A humanoid's shoulder has two drives whose axes cross. Your piece hangs the second on the first.

From the crossing: x outward, y rearward, z up.
- First drive: output face at x = -87, looking outward; 20 mm pilot, six M4 on 30 mm (first 30° from y), 3 mm dowel at y = 15. A thin lead leaves its centre.
- Second drive: a 58 mm can whose rear face is at y = 25; it points forward. 45 mm seat, six M3 on 51 mm, first 30° from x. The lead plugs in at this rear face.

The body has a 42 mm hole up to x = -80, then one of 44 mm to -78. Outside it, up to x = -72, is a ring of 82 mm bore, which should look filled. The arm's cover turns round the link, and its opening leaves it y = -35 to 35. Inside the cover, within 32 mm of the second drive's axis, screw heads and plug have room to y = 48.

Peak torque is 38 N m about any axis. Make 200 a year.

The link has to leave the body through a 42 mm hole, look large enough to fill an 82 mm ring, and then reach behind the second drive. So it starts as a 40 mm hub, widens to a 68 mm collar just outside the ring, and goes on as an 8 mm plate at y = 25 to 33, inside the cover's limit of 35.

The collar is bored out to 44 mm. That saves weight and lets the key reach the six M4 screws, which clamp 19 mm of hub.

The lead comes through the pilot bore, crosses the plate in a slot 6.5 mm wide and lies in a channel behind it. Short of the can's screws, the slot is the weak place: 31.5 x 8 mm remain, and 38 N m about z gives 38,000 / (31.5 x 8² / 6) = 113 MPa. 7075-T6 takes that with a good margin. The piece is milled from one block, which keeps the two seats square.

The part in build123d (millimetres):

```python
"""Shoulder link. From the pitch output to the rear of the roll drive, with the collar that fills the armhole."""

import math
from dataclasses import dataclass
from build123d import *

SHOULDER_X = 210
LEAD_IN = 0.5
MILLED_PLAY = 0.1  # clearance of a spigot that is milled
CLEAR = {2: 2.4, 2.5: 2.9, 3: 3.4, 4: 4.5, 5: 5.5, 6: 6.6}
HEAD_D = {2: 3.8, 2.5: 4.5, 3: 5.5, 4: 7, 5: 8.5, 6: 10}  # ISO 4762


@dataclass(frozen=True)
class Can:
    """A size of actuator. Its axis is z, from the rear face at 0 to the output face."""

    name: str
    d: float
    length: float
    mount: tuple  # screw, count and bolt circle of the case, the same at both ends
    out: tuple  # screw, count and bolt circle of the output
    out_d: float
    pilot: float  # spigot of the output
    nose: float  # spigot of the case round the output
    room: float  # bore for motor and board; spigot at the rear of a bought unit
    way: float  # bore for the cables
    plug: str  # of the supply
    plug_at: float  # the two sockets lie either side of the axis, along x
    housing: float = 0  # where the housing ends and the reducer's flange begins
    gearing: tuple = ()  # bore of the reducer's case, where its gears begin and end, half height of its crossed rollers
    motor: tuple = ()  # diameter and length of the rotor, diameter and pitch radius of the phase pins
    bearing: tuple = ()  # name, bore and outside of the rotor's two ball bearings
    hub: tuple = ()  # diameter of the shaft under rotor and gear, where the two meet, width of their key
    encoder_r: float = 0  # outside of the rotor's magnet track
    bite: float = 5  # thread length of the output screws
    grams: tuple = ()  # stator, rotor, reducer

    @property
    def face(self):
        """The front of the case, round its nose."""
        return self.length - NOSE

    @property
    def magnet(self):
        """The outside of the output's magnet, on the cable tube."""
        return self.way + 1 + 2 * MAGNET_WALL


SMALL = Can("small", 58, 52, (3, 6, 51), (4, 6, 30), 39, 20, 42, 45, 7, "Nano-Fit 2x3", 13.5,
            31, (42, 29.5, 42, 2), (31, 12, 1, 19.3), ("6801", 12, 21), (14, 27, 2), 16.5, 8, (70, 40, 260))
SPIGOT = 2.5
DOWEL_D = 3
NOSE = 3.5
MAGNET_WALL = 0.8  # the output's magnet passes through the rotor shaft, so that the reducer comes off with its cable tube
SIDE_X = 122
CUT = Mode.SUBTRACT
X = Vector(1, 0, 0)
Y = Vector(0, 1, 0)
PLANES = {"x": Plane.YZ, "y": Plane.XZ, "z": Plane.XY}  # sketches in (y, z), (x, z) and (x, y)


def polar(radius, angle):
    return radius * math.cos(math.radians(angle)), radius * math.sin(math.radians(angle))


def bolt_circle(diameter, count, start=0.0):
    return [polar(diameter / 2, start + 360 * k / count) for k in range(count)]


def level(axis, at):
    """The sketch plane across an axis, at that coordinate."""
    return PLANES[axis].offset(-at if axis == "y" else at)


def outline(corners, inset=0.0):
    """A face through corners (u, v) or (u, v, radius), drawn in by inset all round. A negative radius is a chamfer."""
    points = [Vector(*c[:2]) for c in corners]
    hand = math.copysign(1, sum(a.cross(b).Z for a, b in zip(points, points[1:] + points[:1])))
    turns = []
    for k, point in enumerate(points):
        into, away = (point - points[k - 1]).normalized(), (points[(k + 1) % len(points)] - point).normalized()
        bend = math.atan2(into.cross(away).Z, into.dot(away))
        left = Vector(0, 0, 1).cross(into + away).normalized()
        point += left * (hand * inset / math.cos(bend / 2))
        size = corners[k][2] if len(corners[k]) > 2 else 0
        radius = max(size - inset * hand * math.copysign(1, bend), 0.5) if size > 0 else 0
        reach = radius * abs(math.tan(bend / 2)) if radius else -size
        middle = point + left * math.copysign(radius / math.cos(bend / 2) - radius, bend) if radius else None
        turns.append((point - into * reach, middle, point + away * reach))
    edges = []
    for (a, middle, b), following in zip(turns, turns[1:] + turns[:1]):
        if (b - a).length > 1e-6:
            edges.append(Edge.make_line(a, b) if middle is None else Edge.make_three_point_arc(a, middle, b))
        if (following[0] - b).length > 1e-6:
            edges.append(Edge.make_line(b, following[0]))
    return Face(Wire(edges))


def oblong(u0, u1, v0, v1, radius=0):
    return [(u, v, radius) if radius else (u, v) for u, v in ((u0, v0), (u1, v0), (u1, v1), (u0, v1))]


def lever(a, radius_a, b, radius_b):
    """The face round two circles and their common tangents."""
    a, b = Vector(a), Vector(b)
    way = math.degrees(math.atan2((b - a).Y, (b - a).X))
    spread = math.degrees(math.acos((radius_a - radius_b) / (b - a).length))
    near = [a + polar(radius_a, way + turn) for turn in (spread, 180, -spread)]
    far = [b + polar(radius_b, way + turn) for turn in (-spread, 0, spread)]
    return Face(Wire([Edge.make_three_point_arc(*near), Edge.make_line(near[2], far[0]), Edge.make_three_point_arc(*far), Edge.make_line(far[2], near[0])]))


def prism(axis, start, end, sketch, inset=0.0):
    """A sketch (a face, or its corners) extruded along an axis from start to end."""
    face = sketch if isinstance(sketch, Face) else outline(sketch, inset)
    return Solid.extrude(level(axis, start) * face, level(axis, end).origin - level(axis, start).origin)


def rod(axis, start, end, diameter, at=(0, 0)):
    return prism(axis, start, end, Pos(*at) * Face(Wire.make_circle(diameter / 2)))


def turned(profile, inset=0.0):
    """A profile of corners (radius, z) revolved about z."""
    return Solid.revolve(Plane.XZ * outline(profile, inset), 360, Axis.Z)


def seat(origin, z_dir, x_dir=None):
    return Location(Plane(origin, x_dir=x_dir, z_dir=z_dir))


def holes(axis, start, end, diameter, places=((0, 0),), frame=Location()):
    add([frame * rod(axis, start, end, diameter, at) for at in places], mode=CUT)


def bore(mouth, diameter, depth):
    """A seat with a lead-in chamfer, along the z of its mouth."""
    r = diameter / 2
    add(mouth * turned([(0, 0), (r + LEAD_IN, 0), (r, LEAD_IN), (r, depth), (0, depth)]), mode=CUT)


def case_holes(can, between=False):
    _, count, circle = can.mount
    return bolt_circle(circle, count, 0 if between else 180 / count)


def output_holes(can):
    _, count, circle = can.out
    return bolt_circle(circle, count, 180 / count)


def rear_mount(can, place, thickness, half=0):
    """In a bracket that closes the rear of the can: spigot, opening for the plugs (round, or of that half width), holes for the screws."""
    size = can.mount[0]
    if can.housing:
        add(place * turned([(0, 0), ((can.room - MILLED_PLAY) / 2, 0), ((can.room - MILLED_PLAY) / 2, SPIGOT, -0.3), (0, SPIGOT)]))
        reach = can.room / 2 - 1
        add(place * (prism("z", -thickness, SPIGOT, oblong(-reach, reach, -half, half, half - 0.1)) if half else rod("z", -thickness, SPIGOT, 2 * reach)), mode=CUT)
    else:
        bore(place * Rot(180, 0, 0), can.room, thickness)
    holes("z", -thickness, 0, CLEAR[size], case_holes(can), place)


def output_mount(can, place, thickness, grip=None):
    """In the driven piece: pilot bore, dowel hole and screws, sunk to the grip."""
    face, size = place * Pos(0, 0, can.length), can.out[0]
    bore(face, can.pilot, thickness)
    holes("z", 0, thickness if thickness < 7 else 4.5, DOWEL_D + 0.1, [(can.out[2] / 2, 0)], face)
    holes("z", 0, thickness, CLEAR[size], output_holes(can), face)
    if grip:
        holes("z", grip, thickness, HEAD_D[size] + 0.6, output_holes(can), face)


SHOULDER_PITCH = seat((SIDE_X - SHOULDER_X - SMALL.length + 1, 0, 0), X, Y)  # about the shoulder
SHOULDER_ROLL = seat((0, 25, 0), -Y, X)

with BuildPart() as piece:
    add(rod("x", -87, -72, 40))
    add(rod("x", -72, -46, 68))
    add(prism("y", 25, 33, [(-46, -19), (-22, -19, 11), (-12, -26), (0, 0), (-12, 26), (-22, 19, 11), (-46, 19)]))
    add(prism("x", -72, -46, [(19, -28), (33, -19), (33, 19), (19, 28)]))
    add(rod("y", 25, 33, SMALL.d))
    holes("x", -68, -46, 44)
    output_mount(SMALL, SHOULDER_PITCH, 19)
    rear_mount(SMALL, SHOULDER_ROLL, 8)
    add(prism("y", 25, 33, lever((-39, 0), 3.25, (-34, 0), 3.25)), mode=CUT)  # cable way
    add(prism("y", 28.5, 33, oblong(-37, -18, -3.25, 3.25)), mode=CUT)

result = piece.part
```
